A small brushed motor drives a ball kicker through a 2 mm round belt, and needs a pulley. Measured from the motor's mounting face, its 3 mm shaft is 16 mm long, with a flat on the last 8 mm that leaves 2.5 mm of height. A bracket covers the first 6 mm. The belt's plane is 9.5 mm out, and its centreline must run on a 12 mm circle to suit the driven disc. The shaft's axis is 15 mm above a deck. Torque is 0.005 N m, with peaks near 0.011 N m, at 8,000 rpm. It must come off for a motor change. Yearly need: five.

The pulley is turned from free-cutting brass C360, which also takes a clean small thread. It is 14 mm across and 9.5 mm long.

It begins 7 mm from the motor's face, 1 mm clear of the bracket. The groove is 2.4 mm wide with a round bottom and a floor of 10 mm diameter, which puts the belt's centreline on 12 mm. The rim stands 1 mm above that centreline and keeps the belt in.

Torque passes through an M3 set screw, 4 mm beyond the groove. That is 13.5 mm from the motor's face, over the shaft's flat, so the pulley cannot slip round and any burr stays on the flat. The thread has 5.5 mm of brass to hold in, and 1.3 mm of metal is left between its hole and the groove.

The part in CadQuery (millimetres):

```python
"""Motor pulley."""

import cadquery as cq

EDGE = 0.3  # lead-in chamfers
BELT_D, GROOVE_W = 2, 2.4
BELT_ON_PULLEY_D = 12
KICK_SHAFT_D = 3
PULLEY_D, PULLEY_L, PULLEY_TOP, PULLEY_SCREW_AT = 14, 9.5, 7, 4  # its end and its set screw, from the groove


def belt_groove(middle_d, z):
    """Section of a round-bottomed groove for the belt."""
    length = 4 * GROOVE_W
    return (
        cq.Workplane("XZ")
        .moveTo((middle_d - BELT_D) / 2 + length / 2, z)
        .slot2D(length, GROOVE_W)
    )


pulley = (
    cq.Workplane("XY", origin=(0, 0, PULLEY_TOP - PULLEY_L))
    .circle(PULLEY_D / 2)
    .circle(KICK_SHAFT_D / 2)
    .extrude(PULLEY_L)
    .edges("%CIRCLE")
    .chamfer(EDGE)
)
pulley = pulley.cut(belt_groove(BELT_ON_PULLEY_D, 0).revolve(360, (0, 0, 0), (0, 1, 0)))
set_screw = cq.Workplane("YZ", origin=(0, 0, PULLEY_SCREW_AT)).circle(3 / 2).extrude(PULLEY_D)
pulley = pulley.cut(set_screw)

result = pulley
```
